Driven by a hard steel worm, this wheel turns the spindle of a rotary stage at 20 degrees/s, at 180:1. The worm is single-start and right-hand, module 0.3, 10 mm pitch diameter, 20 degrees pressure angle, with its axis 32 mm from the spindle's. Heights count from the worm's axis: the spindle ends at -0.5 mm in a pilot of 28.530 to 28.548 mm, with four M3 threads at radius 11.5 and a 3 mm dowel between two of them, standing out 3.5 mm. A nut lies at +3 mm, the base plate at -14 mm, and the casing is 58 mm in bore. A 15 mm beam path must stay open and shielded from grease. The load is 2.5 N m, or 8.1 N m in a stall. 400 a year, greased, indoors.

At 180 teeth and module 0.3 the pitch diameter is 54 mm, and 2.5 N m puts 93 N on the teeth. Phosphor bronze suits sliding on hard steel.

The rim is 5 mm wide and throated to a 4.7 mm radius, so the teeth wrap 60 degrees of the worm and touch it along lines. Over the horns it is 55.6 mm, which clears the casing by 1.2 mm.

A recess of 28.5 H7, 3 mm deep, presses onto the pilot 0.009 to 0.048 mm tight. Throat and recess are turned in one chucking, and the teeth are hobbed from that recess, so they run true to the spindle. The dowel enters a radial slot 3.02 mm wide, which leaves centring to the press fit.

A 34 mm hub reaches down to 0.5 mm above the base, a gap seal between grease and beam. The M3 heads sink into it from below.

The model, in CadQuery:

```python
"""Worm wheel. Throated: the teeth wrap 60 degrees of the worm and touch it along lines."""

from math import acos, asin, atan, cos, degrees, pi, radians, sin, sqrt, tan
import cadquery as cq

CLEAR = {1.6: 1.8, 2: 2.4, 2.5: 2.9, 3: 3.4, 4: 4.5, 5: 5.5, 6: 6.6}  # ISO 273, medium
COUNTERBORE = {3: 6, 4: 8, 5: 10}
EDGE = 0.3  # broken edge
PIN_SLIP = 0.02  # oversize reamer, or across a slot's flanks
SLOT_RUN = 1  # straight flank of a dowel's radial slot: the pilot centres, the dowel only clocks
CROSS = (0, 90, 180, 270)
MODULE = 0.3
TEETH = 180
PRESSURE_ANGLE = 20
WORM_PITCH_D = 10
WHEEL_PITCH_D = MODULE * TEETH
WORM_LEAD = pi * MODULE
WORM_Y = -(WHEEL_PITCH_D + WORM_PITCH_D) / 2
WORM_Z = 22
BASE_T = 8
DOWEL_SEAT = 4.5
APERTURE = 15
WHEEL_FACE = 5
WHEEL_D = 55.6  # over the throat's horns
WHEEL_SECTORS = 12
THROAT_R = WORM_PITCH_D / 2 - MODULE
WHEEL_HUB_D = 34
WHEEL_HUB_L = WORM_Z - BASE_T - 0.5  # ends in a gap seal over the base
WHEEL_PILOT_D, WHEEL_PILOT_H = 28.5, 3
WHEEL_SCREW_R = 11.5
WHEEL_GRIP = 6
WHEEL_SEAT = WHEEL_FACE / 2 - WHEEL_PILOT_H
KEY_PIN_D = 3
KEY_PIN_ANGLE = 45


def polar(radius, *angles):
    return [(radius * cos(radians(a)), radius * sin(radians(a))) for a in angles]


def chamfered(*corners):
    """A turned contour from its corners (diameter, z) or (diameter, z, chamfer), as (radius, z) points."""
    points = [cq.Vector(c[0] / 2, c[1]) for c in corners]
    contour = []
    for k, (point, corner) in enumerate(zip(points, corners)):
        beside = (points[k - 1], points[(k + 1) % len(points)])
        contour += [point + (p - point).normalized() * corner[2] for p in beside] if len(corner) > 2 else [point]
    return [(p.x, p.y) for p in contour]


WHEEL_SCREWS = polar(WHEEL_SCREW_R, *CROSS)
WHEEL_SECTION = chamfered(
    (APERTURE, -WHEEL_HUB_L, EDGE), (WHEEL_HUB_D, -WHEEL_HUB_L, EDGE), (WHEEL_HUB_D, -WHEEL_FACE / 2),
    (WHEEL_D, -WHEEL_FACE / 2), (WHEEL_D, WHEEL_FACE / 2),
    (WHEEL_PILOT_D, WHEEL_FACE / 2, EDGE), (WHEEL_PILOT_D, WHEEL_SEAT), (APERTURE, WHEEL_SEAT, EDGE))


def around(shape, count, step):
    """Copies of a shape, turned about the wheel's axis in steps of so many degrees."""
    return [shape.moved(cq.Location((0, 0, 0), (0, 0, 1), k * step)) for k in range(count)]


def round_worm(radius, z):
    """The wheel's radius at height z, on a circle about the worm's axis."""
    return -WORM_Y - sqrt(radius**2 - z**2)


def tooth_gap(z):
    """One gap of the wheel at height z: the involute that the worm's section there rolls out."""
    pitch_r, worm_r = WHEEL_PITCH_D / 2, WORM_PITCH_D / 2
    wrap = asin(z / worm_r)
    alpha = atan(tan(radians(PRESSURE_ANGLE)) * cos(wrap))
    middle = (180 + degrees(wrap)) / TEETH
    half = (WORM_LEAD / 4 - (round_worm(worm_r, z) - pitch_r) * tan(alpha)) / pitch_r

    def flank(side):
        for depth in (1.25 * MODULE, 0, -1.25 * MODULE):
            r = round_worm(worm_r + depth, z)
            roll = acos(pitch_r * cos(alpha) / r)
            yield polar(r, middle + side * degrees(half + tan(roll) - roll - tan(alpha) + alpha))[0]

    left, right = list(flank(1)), list(flank(-1))
    return (
        cq.Workplane("XY", origin=(0, 0, z))
        .moveTo(*right[0])
        .threePointArc(right[1], right[2])
        .lineTo(*left[2])
        .threePointArc(left[1], left[0])
        .close()
        .val()
    )


gap = cq.Solid.makeLoft([tooth_gap(k / 2 * (WHEEL_FACE / 2 + 0.1)) for k in range(-2, 3)])

section = (
    cq.Sketch()
    .polygon(WHEEL_SECTION + WHEEL_SECTION[:1])
    .push([(-WORM_Y, 0)])
    .circle(THROAT_R, mode="s")
    .reset()
)
blank = cq.Workplane("XZ").placeSketch(section).revolve(360 / WHEEL_SECTORS, (0, 0, 0), (0, 1, 0))
sector = blank.val().cut(*around(gap, TEETH // WHEEL_SECTORS, 360 / TEETH))

first, *others = around(sector, WHEEL_SECTORS, 360 / WHEEL_SECTORS)
wheel = cq.Workplane(obj=first.fuse(*others).clean())
wheel = (
    wheel.faces("<Z")
    .workplane()
    .pushPoints(WHEEL_SCREWS)
    .cboreHole(CLEAR[3], COUNTERBORE[3], WHEEL_HUB_L + WHEEL_SEAT - WHEEL_GRIP)
)

# a dowel's radial slot
slot_x, slot_y = polar(WHEEL_SCREW_R, KEY_PIN_ANGLE)[0]
slot_w = KEY_PIN_D + PIN_SLIP
slot = (
    cq.Workplane("XY", origin=(slot_x, slot_y, WHEEL_SEAT))
    .slot2D(SLOT_RUN + slot_w, slot_w, KEY_PIN_ANGLE)
    .extrude(-DOWEL_SEAT)
)
slot_rim = cq.selectors.BoxSelector(
    (slot_x - KEY_PIN_D, slot_y - KEY_PIN_D, WHEEL_SEAT - EDGE),
    (slot_x + KEY_PIN_D, slot_y + KEY_PIN_D, WHEEL_SEAT + EDGE))
wheel = wheel.cut(slot).edges(slot_rim).chamfer(EDGE)

result = wheel
```
